A steel piston must never touch its hard-anodised aluminium bore. This part, one near each end of the piston, carries it sideways.

The bore is 25 mm and the piston 24.5 mm. The groove has a 22 mm floor, is 4.2 mm wide and starts 1.5 mm from the piston's end. A rack on the piston's flank pushes it sideways, with up to about 550 N on one ring while a damper works. Speed is 42 mm/s over a 21 mm stroke, in grease. Sealing is done by another ring further in, so air may pass here. The piston is one solid piece, and the part has to get over its end without tools that could scratch the groove. There are four in a unit, 6,000 a year.

Acetal slides well on an anodised bore with little grease, and 6,000 rings a year pay for a mould.

The ring is 24.9 mm outside, 22 mm inside and 4 mm wide. It has 0.05 mm a side to the bore, while the piston has 0.25 mm, so the plastic touches first. The worst load spreads to 550 / (24.9 × 4) = 5.5 MPa, which acetal bears easily. In the groove it has 0.2 mm of end play.

To pass over the 24.5 mm land the ring has to open, so it is cut through with a 1 mm gap. The cut is slanted at 45 degrees. Across the 4 mm width it moves on by more than its own opening, so every line along the bore still meets some of the ring. A blade on a side core forms the cut in the mould, and the gate lies opposite it.

CAD program (OpenSCAD, mm):

```openscad
// Guide ring.

$fn = 96;

BORE_D = 25;
GUIDE_W = 4;
GUIDE_ID = 22;
GUIDE_PLAY = 0.1;
GUIDE_GAP = 1;

eps = 0.01;

// The slanted cut at which a guide ring opens.
module scarf() {
    translate([0, BORE_D / 2, 0])
        rotate([0, 45, 0])
            cube([GUIDE_GAP, BORE_D / 2, 3 * GUIDE_W], center = true);
}

module ring() {
    difference() {
        cylinder(h = GUIDE_W, d = BORE_D - GUIDE_PLAY, center = true);
        cylinder(h = GUIDE_W + 2 * eps, d = GUIDE_ID, center = true);
        scarf();
    }
}

ring();
```
